Please design the pressure body of a low hydraulic jack, 3,000 a year. Heights are from the underside.

- A 60 mm piston group stands on the bore's floor at 11 mm, on a 32 mm pad. Its lowest seal lip is at 19 mm.
- A stop ring, M64×1.5, seats on a 45 degree cone that starts at 61.5 mm diameter, at 44.5 mm height. Its top is at 57 mm.
- A hose coupler with a G3/8 thread enters from one end, square to the bore. Its 14.8 mm tip reaches 13.5 mm in and presses on a 12×15×1.5 copper ring. An 11.5 mm screw head stands 2.5 mm beyond the tip.
- The hose fitting is 30 mm across and must clear the plate under the jack.
- Two M8 socket screws, 45 mm apart, hold the body down.

Oil is at 700 bar. Pumped empty, the ring pulls on its thread with 198 kN. Width is limited to 90 mm and length to 118 mm. It works outdoors.

I cut the body from 100 mm bar of tempered 42CrMo4 and mill two flats 79 mm apart. Nine millimetres of wall remain at the flats beside the oil undercut: 277 MPa of hoop stress at 700 bar.

The bore is 9 mm off centre. That leaves room for the port's 16.5 mm recess, and 7 mm between the screws' counterbores and the ring's thread. The port's axis is at 15.5 mm, so a 30 mm hose fitting clears the plate by 0.5 mm. A 4 mm hole runs from it straight into the undercut, which ends at 17.7 mm, below the seal.

The undercut's 4.5 mm radius eases the corner where floor and wall pull on each other. Above it, the bore opens to the thread through a 20 degree lead-in and a round relief. Bore, cone and thread are turned in one chucking, then the bore is ground. Powder coat, masked at bore and port, keeps rust off.

The model, in FreeCAD:

```python
"""Body."""

import FreeCAD as App
import Part
from FreeCAD import Vector
from math import pi, radians, sin, sqrt, tan

BODY_D, BODY_W, BODY_H = 100, 79, 56
CORNER_R, EDGE_R = 5, 1.5
BORE_X = 9
BORE_D, FLOOR_Z = 60, 11
GALLERY_D, GALLERY_R, GALLERY_ANGLE = 61, 4.5, 20  # rounded undercut between floor and wall: oil gallery and grinding relief
MOUNT_X, MOUNT_Y, MOUNT_CBORE_D = -31.5, 22.5, 14
MOUNT_D, MOUNT_CBORE_H = 9, 30  # for ISO 4762 M8 screws
PORT_Z = 15.5
PORT_D = 16.66
PORT_CORE_D = 15.2
PORT_SINK_D = 17.5
PORT_THREAD_H, PORT_SEAT_H, RECESS_D, RECESS_H, OIL_D = 12.5, 15, 12, 16.5, 4  # the recess clears the screw head beyond the coupler's tip
STROKE = 13
PITCH, RELIEF_R, RELIEF_FLAT, RELIEF_OVER = 1.5, 1.5, 0.8, 0.2  # fine threads and their round reliefs
LEAD_W, LEAD_ANGLE = 0.75, 20  # lead-in for the seals; toward the thread the seat widens at 45 degrees, with no ledge
CUP_H = 5
BACKUP_H = 1.5
GLAND_H = CUP_H + 0.5 + BACKUP_H
PAD_H = 0.5
BREAK = 0.3
LEAD_H = LEAD_W / tan(radians(LEAD_ANGLE))
SLEEVE_Z, SLEEVE_FOOT_H, SLEEVE_LAND_H = FLOOR_Z + PAD_H, 7, 6  # the piston group: its underside round the pad, its foot below the seal groove and its land above
SLEEVE_FLANGE_H = SLEEVE_FOOT_H + GLAND_H + SLEEVE_LAND_H
RING_D = 64
RING_Z = SLEEVE_Z + SLEEVE_FLANGE_H + STROKE


def section(points):
    """Half section for a turned piece, from (diameter, height) corners; a third number rounds the corner."""
    corners = [Vector(p[0] / 2, 0, p[1]) for p in points]
    edges = []
    last = corners[0]
    for p, before, corner, after in zip(points[1:], corners, corners[1:], corners[2:] + corners[:1]):
        if len(p) == 3:
            r = p[2]
            back = (before - corner).normalize()
            ahead = (after - corner).normalize()
            half = back.getAngle(ahead) / 2
            start = corner + back * (r / tan(half))
            middle = corner + (back + ahead).normalize() * (r / sin(half) - r)
            end = corner + ahead * (r / tan(half))
            edges += [Part.LineSegment(last, start).toShape(), Part.Arc(start, middle, end).toShape()]
            last = end
        else:
            edges.append(Part.LineSegment(last, corner).toShape())
            last = corner
    edges.append(Part.LineSegment(last, corners[0]).toShape())
    return Part.Face(Part.Wire(edges))


def minor(d, pitch):
    """Bore for an inside thread."""
    return round(d - 1.08 * pitch, 1)


def point_h(d):
    """Height of a 118 degree drill point."""
    return d / 2 / tan(radians(59))


def drilled(d, start, end):
    """Section of a blind hole with its drill point."""
    return section([(0, start), (d, start), (d, end), (0, end + point_h(d) * (1 if end > start else -1))])


def socket(d, bore, z, way):
    """Thread relief, cone seat and seal lead-in, from the thread's core on to the bore; the thread lies on the side of z that way points to."""
    core, seat, relief = minor(d, PITCH), bore + 2 * LEAD_W, d + RELIEF_OVER
    near = z + way * (relief - seat) / 2
    far = near + way * (RELIEF_FLAT + 2 * RELIEF_R * tan(pi / 8))
    return [(core, far + way * (relief - core) / 2), (relief, far, RELIEF_R), (relief, near, RELIEF_R), (seat, z), (bore, z - way * LEAD_H)]


def gallery():
    corner = GALLERY_D + 2 * GALLERY_R * (1 / tan(radians(90 - GALLERY_ANGLE) / 2) - 1)
    return [(BORE_D, FLOOR_Z + (corner - BORE_D) / 2 / tan(radians(GALLERY_ANGLE))), (corner, FLOOR_Z, GALLERY_R)]


def thread_room(d, mouth, end):
    """Section of an inside thread with its broken edge."""
    return section([(0, mouth), (d + 2 * BREAK, mouth), (d, mouth + BREAK * (1 if end > mouth else -1)), (d, end), (0, end)])


RING_SOCKET = socket(RING_D, BORE_D, RING_Z, 1)
RING_THREAD_END = (RING_SOCKET[1][1] + RING_SOCKET[2][1]) / 2
PORT = App.Placement(Vector(-BODY_D / 2, 0, PORT_Z), App.Rotation(Vector(0, 1, 0), -90))  # local z points out of the port

flat_x = sqrt((BODY_D / 2) ** 2 - (BODY_W / 2) ** 2)
mounts = [(MOUNT_X, MOUNT_Y), (MOUNT_X, -MOUNT_Y)]
a = Vector(-flat_x, -BODY_W / 2, 0)
b = Vector(flat_x, -BODY_W / 2, 0)
c = Vector(flat_x, BODY_W / 2, 0)
d = Vector(-flat_x, BODY_W / 2, 0)
outline = Part.Wire([
    Part.LineSegment(a, b).toShape(),
    Part.Arc(b, Vector(BODY_D / 2, 0, 0), c).toShape(),
    Part.LineSegment(c, d).toShape(),
    Part.Arc(d, Vector(-BODY_D / 2, 0, 0), a).toShape(),
])
body = Part.Face(outline).extrude(Vector(0, 0, BODY_H))
body = body.makeFillet(CORNER_R, [e for e in body.Edges if e.BoundBox.ZLength > 1])
body = body.makeFillet(EDGE_R, [e for e in body.Edges if e.BoundBox.ZLength < 1])
for x, y in mounts:
    body = body.cut(Part.makeCylinder(MOUNT_D / 2, BODY_H, Vector(x, y, 0)))
    body = body.cut(Part.makeCylinder(MOUNT_CBORE_D / 2, MOUNT_CBORE_H, Vector(x, y, BODY_H - MOUNT_CBORE_H)))
    body = body.cut(Part.makeCone(MOUNT_CBORE_D / 2, MOUNT_CBORE_D / 2 + BREAK, BREAK, Vector(x, y, BODY_H - BREAK)))

bore = section([(0, BODY_H), (minor(RING_D, PITCH), BODY_H), *RING_SOCKET, *gallery(), (0, FLOOR_Z)])
for cut in (bore, thread_room(RING_D, BODY_H, RING_THREAD_END)):
    tool = cut.revolve(Vector(0, 0, 0), Vector(0, 0, 1), 360)
    body = body.cut(tool.translated(Vector(BORE_X, 0, 0)))

port = section([(0, 0), (PORT_SINK_D, 0), (PORT_D, (PORT_D - PORT_SINK_D) / 2), (PORT_D, -PORT_THREAD_H),
                (PORT_CORE_D, -PORT_THREAD_H), (PORT_CORE_D, -PORT_SEAT_H), (0, -PORT_SEAT_H)])
for cut in (port, drilled(RECESS_D, 0, -RECESS_H)):
    tool = cut.revolve(Vector(0, 0, 0), Vector(0, 0, 1), 360)
    tool.Placement = PORT
    body = body.cut(tool)
body = body.cut(Part.makeCylinder(OIL_D / 2, BODY_D / 2, Vector(-BODY_D / 2, 0, PORT_Z), Vector(1, 0, 0)))

result = body.removeSplitter()
Part.show(result)
```
